We need 4,000 spacers a year to set the height between furnace trays. They stack in pairs round a post, and each pair must measure 150 mm, since five pairs side by side carry one tray.

From the post's axis outwards:
- The post is a cross, 32 mm over its ribs, with a 24 mm tip. The spacer is dropped over it and lifted off by hand, and must not catch on the tip.
- An end may stand on another spacer, on a flat ring from 33 to 53 mm diameter, or on one from 48 to 57 mm. The last can sit up to 5 mm off centre.
- A mesh liner with an 81 mm hole surrounds it.

The worst-placed one carries 1,200 N. It cycles to 580 °C in nitriding gas, which must also reach the post.

Length is the dimension that matters: 75 mm, with both ends ground, so that the five stacks match.

The bore is 34 mm, 1 mm clear of the post all round, with 1 mm chamfers. Outside it is 58 mm. After the edge rounding, the end is flat out to 55 mm and overlaps the 48 mm ring by 3.5 mm all round. That seat is 566 mm², so 1,200 N presses at 2.1 MPa, and under 5 MPa with half of the seat lost to offset. A 50 mm sleeve would have no flat left on that ring.

Four windows, 46 mm high, let gas through. They narrow inwards to about 13 mm at the bore, so that the post's tip can't get far enough in to hook, and the same taper lets the die's slides draw out. Sunk panels 3 mm deep save metal between two full collars.

I choose investment casting in 25Cr-20Ni steel, because milling four windows in each of 4,000 sleeves would take far too much machine time.

The model, in build123d:

```python
"""Spacer sleeve."""

from math import hypot
from build123d import *

EDGE_R = 1.5
ROOT_R = 0.5
LEAD_IN = 1
SLEEVE_D, SLEEVE_BORE, SLEEVE_H = 58, 34, 75
PANEL_W, PANEL_H, PANEL_DEPTH, PANEL_R = 32, 60, 3, 6
WINDOW_W, WINDOW_H, WINDOW_R = 23, 46, 3  # the width at the collars' diameter
THROAT_W, THROAT_AT = 12, 14  # the windows narrow inward, so that a post's tip can't hook in them
UP = (Align.CENTER, Align.CENTER, Align.MIN)


def sleeve_sides():
    return [Plane.XZ.rotated((0, 0, turn)).shift_origin((0, 0, SLEEVE_H / 2)) for turn in range(0, 360, 90)]


floor_r = SLEEVE_D / 2 - PANEL_DEPTH
with BuildPart() as window:
    with BuildSketch(Plane.XY.offset(SLEEVE_H / 2)):
        Polygon((THROAT_AT, -THROAT_W / 2), (SLEEVE_D / 2, -WINDOW_W / 2), (SLEEVE_D / 2, WINDOW_W / 2), (THROAT_AT, THROAT_W / 2), align=None)
    extrude(amount=WINDOW_H / 2, both=True)
    fillet(window.edges().group_by(Axis.X)[1], WINDOW_R)
with BuildPart() as sleeve:
    Cylinder(SLEEVE_D / 2, SLEEVE_H, align=UP)
    fillet(sleeve.edges().filter_by(GeomType.CIRCLE), EDGE_R)
    with BuildSketch(*sleeve_sides()):  # sunk panels leave a collar at each end
        RectangleRounded(PANEL_W, PANEL_H, PANEL_R)
    extrude(amount=SLEEVE_D, mode=Mode.SUBTRACT)
    Cylinder(floor_r, SLEEVE_H, align=UP)
    on_floor = sleeve.edges().filter_by(lambda edge: abs(hypot((edge @ 0.5).X, (edge @ 0.5).Y) - floor_r) < 0.01)
    fillet(on_floor.filter_by(lambda edge: edge.length < SLEEVE_H), 2 * ROOT_R)
    outside = sleeve.faces().filter_by(GeomType.CYLINDER).sort_by(SortBy.AREA)[-1]
    fillet(outside.edges().filter_by(lambda edge: edge.length < SLEEVE_H and abs((edge @ 0.5).Z - SLEEVE_H / 2) < PANEL_H / 2 + 0.01), 2 * ROOT_R)
    with PolarLocations(0, 4):
        add(window, mode=Mode.SUBTRACT)
    Cylinder(SLEEVE_BORE / 2, SLEEVE_H, align=UP, mode=Mode.SUBTRACT)
    chamfer([face.inner_wires()[0].edge() for face in sleeve.faces().filter_by(Plane.XY) if face.inner_wires()], LEAD_IN)

result = sleeve.part
```
